The arm's shoulder sits between two upright plates welded to a steel turret base; design the plate. One drawing should serve both sides.

Heights are from the top of the base, x forward from the turret's axis, y outward from the arm's middle. A 25 mm shoulder pin passes through both plates at x 30, height 58. The arm's bush flanges reach y 64.8. At x -68, height 138, a round boss with a 30 mm spigot is welded on from outside and holds the lifting actuator's stud. The actuator pulls there with up to 11.5 kN at y 101, in a direction that swings from level forward to a little past straight up. The other plate's boss sees only a 600 N gas spring. A cable loom up to 11 mm thick must pass at x -45, height 58, well clear of any edge. Outdoors, wet. Forty plates a year.

Base and boss are both welded on, so the plate is S355, laser-cut from 10 mm and left flat. That makes left and right the same piece. It stands at y 65, just clear of the bush flanges.

The foot is 184 mm long, for a long weld against the actuator's level pull. From there the outline rises over the shoulder pin and then narrows to a horn that carries the boss, with large radii between.

The horn is the hard-worked place. The pull acts 31 mm outside the plate's middle. When it points straight up it bends the 85 mm neck sideways with about 357 N·m: 357,000 / 1,417 = 252 MPa. The pull itself adds 11,500 / 850 = 14, and its line, 14 mm behind the neck's middle, another 14 at the rear edge. That makes 280 MPa at peak, against a yield of 355.

The boss drops into a 30.2 mm hole, and the loom passes through a 22 mm one, 5.5 mm clear all round. The 25 mm pin bores are bored and reamed in line after welding. Cut at full size, they would leave the reamer nothing to cut, so the laser cuts them at 24 mm, which leaves 0.5 mm all round.

The part in CadQuery (millimetres):

```python
"""Cheek, drawn flat: x is forward from the turret's axis, and y is the height above the ground, with the base's top at 367."""

import cadquery as cq

RIM_Z = 316
FRAME_T = 6
GASKET_T = 2
DECK_Z = RIM_Z + FRAME_T + GASKET_T
TURRET_PLATE_T = 12
SLEW_HIGH = 21
BASE_T = 10
SLEW_Z = DECK_Z + TURRET_PLATE_T
BASE_Z = SLEW_Z + SLEW_HIGH
BASE_TOP = BASE_Z + BASE_T
CHEEK_T = 10
SHOULDER_AT = (30, 425)
ANCHOR_AT, ANCHOR_SPIGOT = (-68, 505), (30, 5)  # set back, so that the actuator keeps a lever of 70 with the link 20 degrees past upright
CHEEK_PORT = (-45, 425)


def outline(points, depth):
    """A polygonal plate; a third number rounds that corner."""
    plate = cq.Workplane("XY").polyline([p[:2] for p in points]).close().extrude(depth)
    for x, y, r in (p for p in points if len(p) > 2):
        plate = plate.edges(cq.selectors.NearestToPointSelector((x, y, depth / 2))).fillet(r)
    return plate


def make_cheek():
    (x, z), (ax, az) = SHOULDER_AT, ANCHOR_AT
    plate = outline([(ax - 24, BASE_TOP), (92, BASE_TOP), (x + 44, z + 22, 36), (ax + 58, z + 56, 30), (ax + 22, az + 30, 26), (ax - 30, az + 30, 26)], CHEEK_T)
    return (
        plate.copyWorkplane(cq.Workplane("XY"))
        .pushPoints([SHOULDER_AT]).circle(24 / 2).cutBlind(CHEEK_T)  # bored and reamed to 25 in line with the other cheek's, after welding
        .pushPoints([ANCHOR_AT]).circle((ANCHOR_SPIGOT[0] + 0.2) / 2).cutBlind(CHEEK_T)
        .pushPoints([CHEEK_PORT]).circle(22 / 2).cutBlind(CHEEK_T)
    )


result = make_cheek()
```
